An air cylinder helps to straighten the knee of a walking exoskeleton. Its rod pushes down behind the knee, and this piece passes the push to the lower knee housing.

Positions are in mm from the knee's centre: first backward, then down.
- The housing's outer face runs from −25 to 25, with 4 mm corner radii. Two M5 bolts cross it, at (3, 36.5) and (−3, 47.5).
- The rod end turns on an M8 bolt at (35, 54), its middle 17 outside the housing's face. The bolt's head, 13 across flats, lies on the housing's side.
- A knee link turns about (−12, 20.8) just outside the same face. Its end sweeps a radius of 10.1.
- The rod pushes at every stride, with up to 285 N when the knee is fully bent.
- 20 a year, used indoors.

The rod's pin lies 10 mm behind the housing, so the bolt's head clears the tube and a flat plate can reach it. The push makes at most 285 N × 37 mm = 10.5 N·m about the middle of the two bolts. They are 12.5 mm apart, so each takes up to about 1 kN, or 50 MPa of bearing in 4 mm steel. S235 is ample.

The plate is 70 by 34 mm. It starts flush with the housing's front and ends 10 mm behind the pin, which leaves 5.5 mm of metal round the 9 mm hole, behind and below. Lying along the whole face, it has broad support against the rod's sideways offset.

Its upper edge would foul the link's end. A round relief of 12.5 mm radius about the link's pivot leaves 2.4 mm of clearance. Outline, relief and three holes come from one laser cut, with no bending.

CAD program (build123d, mm):

```python
"""Knee lever. The plate on the lower housing that the cylinder pushes on.

The origin is the knee's centre; x points backward and y up, so what lies below the knee is negative. The comments call these two y and z, as on the whole leg.
"""

import math
from collections import namedtuple
from build123d import *

Box_section = namedtuple("Box_section", "w h wall r")
CASE = Box_section(25, 50, 2, 4)  # knee housings and ankle posts
FLAT = 4  # lugs, levers and stop plates
M5_HOLE = 5.5
M8_HOLE = 9
PAIR = ((5.5, 3), (-5.5, -3))  # two bolts on a diagonal: along and across a tube
LINK = 48
KNEE_PIN_Y = 12
KNEE_PIN_Z = math.sqrt((LINK / 2) ** 2 - KNEE_PIN_Y**2)
KNEE_BOLT_Z = 42
LEVER_PIN = (35, -54)  # y, z from the knee
LEVER_TOP, LEVER_FOOT, LEVER_REAR, LEVER_RELIEF = -30, -64, 45, 12.5


def knee_pair(way):
    """y, z of the two bolts that hold a tube in the upper (1) or lower (-1) housing."""
    return [(-y, way * (KNEE_BOLT_Z + dz)) for dz, y in PAIR]


front = -CASE.h / 2
with BuildPart() as lever:
    with BuildSketch():
        with Locations(((front + LEVER_REAR) / 2, (LEVER_TOP + LEVER_FOOT) / 2)):
            RectangleRounded(LEVER_REAR - front, LEVER_TOP - LEVER_FOOT, 2)
        with Locations((-KNEE_PIN_Y, -KNEE_PIN_Z)):
            Circle(LEVER_RELIEF, mode=Mode.SUBTRACT)  # room for the link's end
        with Locations(*knee_pair(-1)):
            Circle(M5_HOLE / 2, mode=Mode.SUBTRACT)
        with Locations(LEVER_PIN):
            Circle(M8_HOLE / 2, mode=Mode.SUBTRACT)
    extrude(amount=FLAT)

result = lever.part
```
